Two flat-faced cheeks hold a robot's elbow, and each has a large opening in its outer face for the harness or the drive. Design the cover; one shape should serve both sides. Coordinates are from the elbow axis, forward and up. The cheek's face is a 76 mm radius round the axis that runs down to an edge between −80 and +44. This edge is at −181 below the axis, and the casting's draft lifts it to −178.6 at the rear corner and −179.6 at the front one. M3 threads lie at (71.5, 0), (0, 71.5), (−71.5, 0), (−73.3, −83), (−75, −158), (−19, −176.5), (43.6, −156) and (57.8, −80). A soft ring seal in a groove inside them needs a flat face; the groove's outer edge runs 7.5 mm inside the cheek's, but along the bottom it is straight, at −173.5. Cables move 4 mm behind the cover. Expect knocks from workpieces, coolant, and immersion to 1 m. Annual quantity: 800.

Since the cheek's face is flat, the cover can be a plain plate, and a flat plate can be turned over to fit the other side. It is laser cut from 5052-H32 aluminium, deburred and painted.

Its outline follows the cheek, set in by 0.3 mm for a casting that is slightly small. Its lower edge is straight, though, and overhangs the drafted edge of the cheek by about 2 mm at the rear and 1 mm at the front; the seal and the screws stay on metal. Eight 3.4 mm holes match the threads. Those round the elbow axis keep 2.5 mm of metal to the edge.

The thickness is 4 mm. Over the widest span, about 137 mm, a metre of water bows it by 5 × 0.0098 × 137⁴ / (384 × 410,000) = 0.11 mm, which keeps it off the cables and leaves the seal's squeeze nearly unchanged. The same stiffness helps against knocks.

The model, in OpenSCAD:

```openscad
// Arm cover. x is forward and y up from the shoulder axis, J2; the elbow axis, J3, is at (0, 455). The plate lies on z = 0.

$fn = 96;
eps = 0.01;

ARM_L = 455;  // J2 to J3
CLEARANCE = 3.4;  // M3

function polar(radius, angle, centre = [0, 0]) = centre + radius * [cos(angle), sin(angle)];

J3_AT = [0, ARM_L];
WAIST_BACK = -80;
FORK_R = 76;
FORK_START = 274;
ARM_COVER_T = 4;
FORK_FRONT = 44;  // the cover's lower front corner
ARM_COVER_SPOTS = [
    for (a = [0, 90, 180]) polar(FORK_R - 4.5, a, J3_AT),
    [-73.3, 372], [-75, 297], [-19, 278.5], [43.6, 299], [57.8, 375]
];

// A cheek's outer face, which its cover shares.
module fork_top(inset = 0, radius = 3) {
    corner = inset + radius;
    hull() {
        translate([WAIST_BACK + corner, FORK_START + corner])
            circle(r = radius);
        translate([FORK_FRONT - corner + (corner - 3) / 6, FORK_START + corner])
            circle(r = radius);
        translate(J3_AT)
            circle(r = FORK_R - inset, $fn = 360);
    }
}

module flat(thickness, spots = [], d = 0) {
    difference() {
        linear_extrude(height = thickness)
            children();
        for (spot = spots)
            translate([spot[0], spot[1], -eps])
                cylinder(d = d, h = thickness + 2 * eps);
    }
}

flat(ARM_COVER_T, ARM_COVER_SPOTS, CLEARANCE)
    fork_top(0.3);
```
